- Locks two rotor strips of a toy together and passes the drive on to them; in other models it is the handle of a crank.
- Datum: the seat for its head, 0.6 mm below the top of the strips, in a recess 8.8 mm across.
- Strips: 6.6 mm thick together, with 8 mm round holes that narrow by 0.05 mm.
- Above them, two ribs about 8.75 mm apart push on the head sideways with 2.5 N, either way. There is 4 mm of height from the datum.
- Below: a peg top 19.2 mm under the datum passes beneath and must be cleared.
- Crank use: the far end holds in a 4 mm hole in a gear 7.4 mm thick.
- Pushed in by hand, 50 N at most; up to 60 °C. 80,000 a year.

The head is the driving face: 8.6 mm across and 2 mm high, it fits the recess and stands 1.4 mm out between the ribs with about 0.15 mm of play.

To hold the strips I avoid slits. The body is an unslit oval tube, 8.15 mm by 7.7 to 7.6 mm, with a 5.6 mm bore. The round hole squeezes its long diameter by up to 0.2 mm and the wall bends as a ring spring. I expect about 25 N to seat it. Acetal keeps that spring well.

That sum holds for the open tube only. The floor that closes it, from 8.5 mm below the datum, goes in first and cannot bend as a ring, and the holes narrow to 7.95 mm. If it were 8.15 mm across too, with 1 mm of it at full width, the squeeze would be roughly 0.5 × 2,800 MPa × 1 mm × 0.2 mm = 280 N on each side, or about 110 N of push in a stiff hole at a friction of 0.2. The strips give somewhat, but such a floor could not be relied on to go in with 50 N. So the long diameter tapers from 8.15 mm at 6 mm below the datum to 7.8 mm at 8 mm, and stays so to the end of the body. The floor then passes the holes with 0.15 mm to spare, which leaves room for the scatter of both mouldings. The strips end where the taper begins and are gripped above it, so the hold remains.

The body is 10 mm long. A stem 4.03 mm thick and 7 mm long follows, for the crank hole. The tip ends 17 mm below the datum and clears the peg by 2.2 mm.

The mould parts along the pin's length, so the seats need no draft for release. One slide from the head forms the stepped hollow, which keeps the walls between 1 and 1.5 mm. Only the last 3 mm of the stem are solid, 4 mm thick, and may sink a little.

CAD program (CadQuery, mm):

```python
"""Shaft pin. Its origin is under the head; the oval body springs in the kit's holes, and the thin end fits a gear's crank hole."""

from math import radians, tan
import cadquery as cq

SHAFT_PIN_OVAL = ((8.15, 7.7), (8.15, 7.64), (7.8, 7.62), (7.8, 7.6))
SHAFT_PIN_TAPER = (6, 8)  # below the strips the long diameter narrows, so that the stiff floor of the bore passes their holes freely
PEG_EDGE = 0.5
LEAD_IN = 0.4
SLOPE = tan(radians(0.8))  # the bore narrows from its mouth
COLLAR = 8.6
CHAMFER = 0.3
SHAFT_PIN_HEAD, SHAFT_PIN_BODY, SHAFT_PIN_STEM, SHAFT_PIN_BORE = 2, 10, 7, 5.6
CRANK_HOLE, CRANK_GRIP = 4, 0.03
WALL = 1.5


def turned(profile):
    """Revolves a profile of (radius, height) about the z axis."""
    return cq.Workplane("XZ").polyline(profile).close().revolve(360, (0, 0), (0, 1))


def oval(length, sizes, between=()):
    """An oval stub up from z = 0 with a rounded tip; its long diameter lies along y. Sizes between root and tip need their heights."""
    sections = [
        cq.Workplane("XY", origin=(0, 0, z)).ellipse(short / 2, long / 2).val()
        for z, (long, short) in zip((0, *between, length), sizes)
    ]
    stub = cq.Workplane(obj=cq.Solid.makeLoft(sections, True))
    return stub.edges(">Z").fillet(PEG_EDGE)


head, stem, bore = COLLAR / 2, (CRANK_HOLE + CRANK_GRIP) / 2, SHAFT_PIN_BORE / 2
shoulder, tip = -SHAFT_PIN_BODY, -SHAFT_PIN_BODY - SHAFT_PIN_STEM
result = (
    oval(SHAFT_PIN_BODY, SHAFT_PIN_OVAL, SHAFT_PIN_TAPER)
    .rotate((0, 0, 0), (1, 0, 0), 180)
    .union(turned([(0, 0), (head, 0), (head, SHAFT_PIN_HEAD - CHAMFER), (head - CHAMFER, SHAFT_PIN_HEAD), (0, SHAFT_PIN_HEAD)]))
    .union(turned([(0, shoulder), (stem, shoulder), (stem, tip + LEAD_IN), (stem - LEAD_IN, tip), (0, tip)]))
    .cut(turned([(0, SHAFT_PIN_HEAD), (bore, SHAFT_PIN_HEAD), (bore - SLOPE * SHAFT_PIN_BODY, shoulder + WALL), (stem - WALL + 0.2, shoulder + WALL),
                 (stem - WALL + 0.1, tip + 2 * WALL), (0, tip + 2 * WALL)]))
)
```
